A wide-angle camera sits sunk into the front panel of an outdoor patrol robot, and this part holds it and shuts the body off behind it. The panel is 1.5 mm thick, leans so that it faces 8 degrees downward, and has an opening of 204 x 122 mm. The camera has a base of 96 x 84 mm with a gasket under it, stands 62 mm high, weighs 0.4 kg, and is held from behind by two M4 screws 28 mm apart, with its lead leaving between them. A wall behind leaves 70 mm of depth from the panel's face at the box's lower edge; it ends 13 mm below the camera's middle, so screws and lead pass over it. A bezel of 203.9 x 121.9 mm, with a window of 164 x 108 mm and corners rounded to 8 mm, is welded into the box 5 mm behind the panel's face. Rain blows in; 50 a year.

The camera's height sets the depth. With the floor's inner face 58.5 mm behind the panel's face, the lens stands 3.5 mm proud, so the opening's edge doesn't cut into a wide view. The outside then ends at 60 mm, 10 mm short of the wall.

I fold the box from one piece of 1.5 mm DC01: a back with four sides, whose corners are welded tight because the electrics lie behind. Inside it measures 204 x 122 mm, flush with the opening. The sides end on the panel's inner face, where they are welded on.

The back has two 4.5 mm screw holes and a 10 mm hole for the lead, all sealed by the gasket under the camera's own base. Since the panel faces downward, the lower side slopes outward and sheds rain, which passes the bezel at its rounded lower corners. The box is painted black.

CAD program (CadQuery, mm):

```python
"""Recess. The black box in which the nose camera sits. z = 0 is the panel's outer face; z points out of the panel and y up along it."""

import cadquery as cq

CLEAR = {3: 3.4, 4: 4.5, 5: 5.5, 6: 6.6, 8: 9, 10: 11, 12: 12.3}  # clearance holes
SEAM = 0.05  # each plate stands back this far from a welded corner


def pair(w, x=0, y=0):
    return [(x - w / 2, y), (x + w / 2, y)]


BODY_T = 1.5
LAMP_HOLE = 10  # for the camera's lead
DOME_LAMP = (46, 46, 28)  # a lamp with the camera's screw pitch, 28; its other sizes aren't used here
RECESS = (204, 122)
RECESS_DEPTH = 60
BEND_R = BODY_T  # inside the bend
OUTER_R = BEND_R + BODY_T


def channel(plane, half_width, half_length):
    """The back with two opposite walls bent up from it; the walls run on past the bends to the welded corners."""
    straight = RECESS_DEPTH - BODY_T - OUTER_R
    flat = 2 * (half_width - OUTER_R)
    folded = (
        cq.Workplane(plane)
        .moveTo(-half_width, -BODY_T)
        .vLine(-straight)
        .tangentArcPoint((OUTER_R, -OUTER_R))
        .hLine(flat)
        .tangentArcPoint((OUTER_R, OUTER_R))
        .vLine(straight)
        .hLine(-BODY_T)
        .vLine(-straight)
        .tangentArcPoint((-BEND_R, -BEND_R))
        .hLine(-flat)
        .tangentArcPoint((-BEND_R, BEND_R))
        .vLine(straight)
        .close()
        .extrude(half_length - OUTER_R, both=True)
    )
    walls = (
        cq.Workplane(plane)
        .pushPoints(pair(2 * half_width - BODY_T, y=-BODY_T - straight / 2))
        .rect(BODY_T, straight)
        .extrude(half_length - BODY_T - SEAM, both=True)
    )
    return folded.union(walls)


w, h = RECESS[0] / 2 + BODY_T, RECESS[1] / 2 + BODY_T
back = (0, 0, -RECESS_DEPTH)

result = (
    channel("XZ", w, h)
    .union(channel("YZ", h, w))
    .faces("<Z")
    .workplane(origin=back)
    .pushPoints(pair(DOME_LAMP[2]))
    .hole(CLEAR[4])
    .faces("<Z")
    .workplane(origin=back)
    .hole(LAMP_HOLE)
)
```
